At each end of a motor's stator stack, this part insulates the steel and guides twelve machine-wound coils of 1.18 mm wire at up to 130 °C. The stack has teeth 10.5 mm wide every 30° from 0°, a 74 mm bore that must stay clear, slot floors 54.4 mm from the axis, and 3 mm holes on radius 56 at 90°, 210° and 330°; slot liners 0.2 mm thick stand 2.4 mm above its face. The coils lie between radii 40 and 52.4 and build up 4.0 mm high at the inside and 7.3 mm at the outside, the housing's bore is 120 mm, and a circuit board must rest 14 mm above the stack's face. The yearly need is 10,000, two in each motor.

Twelve separate insulators would mean twelve parts to place, so one moulding covers a whole stack end. Glass-filled, flame-retardant PA6 stands the winding's heat and the pull of the wire.

A ring 2.5 mm thick carries twelve spokes, 10.3 mm wide, so the liners' cuffs stand between them with 0.1 mm of play. Above each spoke a 10.9 mm wide bar covers the cuffs, with edges rounded to 1.8 mm for the wire. The spokes are cored from below, leaving 1.6 mm walls and a 2 mm roof, so they don't sink.

The coil starts 4.5 mm above the steel and so reaches 8.5 mm inside and 11.8 mm outside. The inner guard is 9.5 mm high and the outer wall 14 mm, which also carries the board. Both are 1.6 mm thick with 0.8° of draft. Three tapered pegs, 2.8 mm at the root, locate the part.

The model, in build123d:

```python
"""Coil former. z = 0 lies on the stack's end; the liners' cuffs stand up between its spokes."""

import math
from build123d import *

TRIPOD = (90, 210, 330)  # where the three pegs stand
SLOTS = 12
TOOTH_W = 10.5
SLOT_FLOOR = 54.4
PEG_R = 56
PEG_D = 2.8
PEG_L = 3
LINER_T = 0.2
CUFF_PLAY = 0.1
FORMER_R, FORMER_RING_T, FORMER_BAR_T, FORMER_BAR_R, FORMER_WALL_T = 57.8, 2.5, 4.5, 1.8, 1.6
FORMER_WALL_H, FORMER_WALL_W, WALL_AT, FORMER_GUARD_H, FORMER_GUARD_W, GUARD_AT = 14, 23, 52.5, 9.5, 12.2, 39.9
COIL_FROM = 40
COIL_TO = 52.4
DOWN = (Align.CENTER, Align.CENTER, Align.MAX)


def turn(point, degrees):
    c, s = math.cos(math.radians(degrees)), math.sin(math.radians(degrees))
    return (point[0] * c - point[1] * s, point[0] * s + point[1] * c)


def around(radius, angles):
    return [turn((radius, 0), angle) for angle in angles]


def outline(points, plane=Plane.XZ):
    """A closed sketch through (a, b) or (a, b, corner radius); on Plane.XZ that is (radius, height)."""
    area = sum(p[0] * q[1] - q[0] * p[1] for p, q in zip(points, [*points[1:], points[0]]))
    points = points if area > 0 else points[::-1]
    with BuildSketch(plane) as sketch:
        Polygon(*[p[:2] for p in points], align=None)
        for p in points:
            if len(p) == 3:
                fillet(sketch.vertices().sort_by_distance((p[0], p[1], 0))[0], p[2])
    return sketch.sketch


bar_w, guard_back = TOOTH_W + 2 * LINER_T, GUARD_AT - FORMER_WALL_T
with BuildPart() as tooth:
    extrude(outline([(-bar_w / 2, FORMER_RING_T), (bar_w / 2, FORMER_RING_T), (bar_w / 2, FORMER_BAR_T, FORMER_BAR_R), (-bar_w / 2, FORMER_BAR_T, FORMER_BAR_R)], Plane.YZ.offset(guard_back + 0.5)), amount=WALL_AT - guard_back)
    for at, width, height in ((guard_back, FORMER_GUARD_W, FORMER_GUARD_H), (WALL_AT, FORMER_WALL_W, FORMER_WALL_H)):
        with BuildSketch(Plane.XY.offset(FORMER_RING_T)):
            with Locations((at + FORMER_WALL_T / 2, 0)):
                Rectangle(FORMER_WALL_T, width)
        extrude(amount=height - FORMER_RING_T, taper=0.8)
with BuildPart() as former:
    with BuildSketch():
        Circle(FORMER_R)
        RegularPolygon(SLOT_FLOOR + CUFF_PLAY, SLOTS, major_radius=False, mode=Mode.SUBTRACT)
        with PolarLocations(guard_back, SLOTS):
            Rectangle(PEG_R + PEG_D / 2 - guard_back, TOOTH_W - 2 * CUFF_PLAY, align=(Align.MIN, Align.CENTER))
        with PolarLocations((COIL_FROM + COIL_TO) / 2, SLOTS):
            RectangleRounded(COIL_TO - COIL_FROM - 1, TOOTH_W - 2 * (CUFF_PLAY + FORMER_WALL_T), 1.5, mode=Mode.SUBTRACT)
    extrude(amount=FORMER_RING_T)
    with PolarLocations(0, SLOTS):
        add(tooth.part)
    with Locations(around(PEG_R, TRIPOD)):
        Cone(PEG_D / 2 - 0.1, PEG_D / 2, PEG_L, align=DOWN)

result = former.part
```
